This lever takes a pallet's blow on two rollers and passes it down to a damper. Coordinates are from its pivot; the pallet moves rearward.

- Pivot: 8 mm pin in two flanged bushes, 8 x 10 x 6 with 1 mm flanges, between ears 20.6 mm apart.
- Rollers: 20 mm across, one outside each side, on a 6 mm pin 36 mm from the pivot.
- Damper: upright, its axis 13 mm behind the pivot. The flat 8 mm plunger ends 1.4 mm below pivot height at rest. The hardened cap round it, 20 mm across, is 8.5 mm below.
- At rest the lever leans 30° forward. Upright, it must stand on the cap.
- A torsion spring, 11.5 mm across and 6.9 wide, sits round the pivot pin; its 15 mm leg pushes the lever upright.

Peak: 800 N at the rollers, sometimes all on one. Lowest pallet 22.5 mm above the pivot when the lever folds forward. 3,000 a year.

Two webs, a spring pocket and a curved heel in one small strong piece suit investment casting, here in 42CrMo4 with both bores reamed in one set-up.

The body is 18 mm wide, which with the bush flanges makes 20 between the ears. Two 5 mm webs leave 8 mm for the spring. A bridge joins them, and its sloping underside takes the spring's leg.

The heel has an 8 mm radius centred 14 mm behind the pivot. It bears on the plunger within 1 mm of the damper's axis, so friction alone pushes the plunger sideways. The force there is 800 × 36 / 14 = 2,060 N. On a line about 8 mm long that makes some 1,100 MPa of contact pressure, so heel and sole are induction-hardened. The flat sole behind the heel meets the cap when the lever is upright.

With one roller loaded, the nearer web takes 1,260 N and bends above the bridge with 1,260 × 12 / 141 = 107 MPa.

The model, in FreeCAD:

```python
"""Lever."""

import FreeCAD as App
import Part
from FreeCAD import Vector
from math import acos, asin, atan2, cos, degrees, hypot, radians, sin, tan

BREAK = 0.3
LEVER_L = 36
LEVER_W = 18
WEB_GAP = 8
HUB_R, EYE_R, BRIDGE_Z = 9, 6, (19, 24)
HEEL_Y, HEEL_R, SOLE_Z, TOE_Y, TOE_R = 14, 8, -8.5, 20, 2
LEVER_BACK = [(EYE_R, 22), (14, 11), (TOE_Y, 3)]
SPRING_ROOF = [(-7, BRIDGE_Z[0]), (9, -0.5)]
LEVER_BUSH_D = 10
AXLE_D = 6


def polar(r, angle, about=(0, 0)):
    return about[0] + r * cos(radians(angle)), about[1] + r * sin(radians(angle))


def arc(*points):
    """An arc through three (y, z) points."""
    return Part.Arc(*[Vector(0, y, z) for y, z in points])


def corner(before, point, after, radius):
    """The arc that rounds the corner at point."""
    a, b, c = [Vector(0, y, z) for y, z in (before, point, after)]
    u, v = (a - b).normalize(), (c - b).normalize()
    half = u.getAngle(v) / 2
    reach = radius / tan(half)
    middle = b + (u + v).normalize() * (radius / sin(half) - radius)
    return Part.Arc(b + u * reach, middle, b + v * reach)


def outline(arcs):
    """A face bounded by the arcs in turn, with straight lines across the gaps."""
    edges = []
    for this, following in zip(arcs, arcs[1:] + arcs[:1]):
        edges.append(this.toShape())
        start, end = this.EndPoint, following.StartPoint
        if (end - start).Length > 1e-5:
            edges.append(Part.makeLine(start, end))
    return Part.Face(Part.Wire(edges))


def slab(face, width):
    return face.translated(Vector(-width / 2, 0, 0)).extrude(Vector(width, 0, 0))


def span(u0, u1, v0, v1):
    return [(u0, v0), (u1, v0), (u1, v1), (u0, v1)]


def lever_gaps():
    """The rooms between the webs: the spring's pocket, and the gap above the bridge."""
    rooms = []
    for points in ([(-30, BRIDGE_Z[0]), *SPRING_ROOF, (SPRING_ROOF[1][0], -15), (-30, -15)], span(-15, 15, BRIDGE_Z[1], 60)):
        arcs = [corner(points[i - 1], points[i], points[(i + 1) % len(points)], 2) for i in range(len(points))]
        room = slab(outline(arcs), WEB_GAP)
        rims = [e for e in room.Edges if abs(abs(e.CenterOfMass.x) - WEB_GAP / 2) < 1e-3]
        rooms.append(room.makeFillet(0.8, rims))
    return rooms


def lever_casting():
    eye, normal = (0, LEVER_L), 180 - degrees(asin((HUB_R - EYE_R) / LEVER_L))
    heel = (HEEL_Y, SOLE_Z + HEEL_R)

    # the small fillet between the hub and the heel touches both circles from outside
    neck_r = 0.8
    a, b, d = HUB_R + neck_r, HEEL_R + neck_r, hypot(*heel)
    tilt = degrees(atan2(heel[1], heel[0]))
    hub_angle = tilt - degrees(acos((a * a + d * d - b * b) / (2 * a * d)))
    heel_angle = tilt + 180 + degrees(acos((b * b + d * d - a * a) / (2 * b * d)))
    neck = polar(a, hub_angle)
    hub_end, heel_end = polar(HUB_R, hub_angle), polar(HEEL_R, heel_angle, heel)

    back = [(EYE_R, LEVER_L), *LEVER_BACK, (TOE_Y, SOLE_Z), (HEEL_Y, SOLE_Z)]
    arcs = [arc(polar(EYE_R, normal, eye), polar(EYE_R, 90, eye), (EYE_R, LEVER_L))]
    for i, radius in enumerate((6, 6, 6, TOE_R)):
        arcs.append(corner(back[i], back[i + 1], back[i + 2], radius))
    arcs += [
        arc((HEEL_Y, SOLE_Z), polar(HEEL_R, (heel_angle + 270) / 2, heel), heel_end),
        arc(heel_end, polar(neck_r, (hub_angle + heel_angle) / 2, neck), hub_end),
        arc(hub_end, polar(HUB_R, -90), polar(HUB_R, normal)),
    ]
    casting = slab(outline(arcs), LEVER_W)
    for room in lever_gaps():
        casting = casting.cut(room)
    return casting


part = lever_casting()
for z, d in ((0, LEVER_BUSH_D), (LEVER_L, AXLE_D)):
    part = part.cut(Part.makeCylinder(d / 2, LEVER_W + 2, Vector(-LEVER_W / 2 - 1, 0, z), Vector(1, 0, 0)))
    for side in (-1, 1):
        sink_r = d / 2 + BREAK
        part = part.cut(Part.makeCone(sink_r, 0, sink_r, Vector(side * LEVER_W / 2, 0, z), Vector(-side, 0, 0)))

result = part.removeSplitter()
Part.show(result)
```
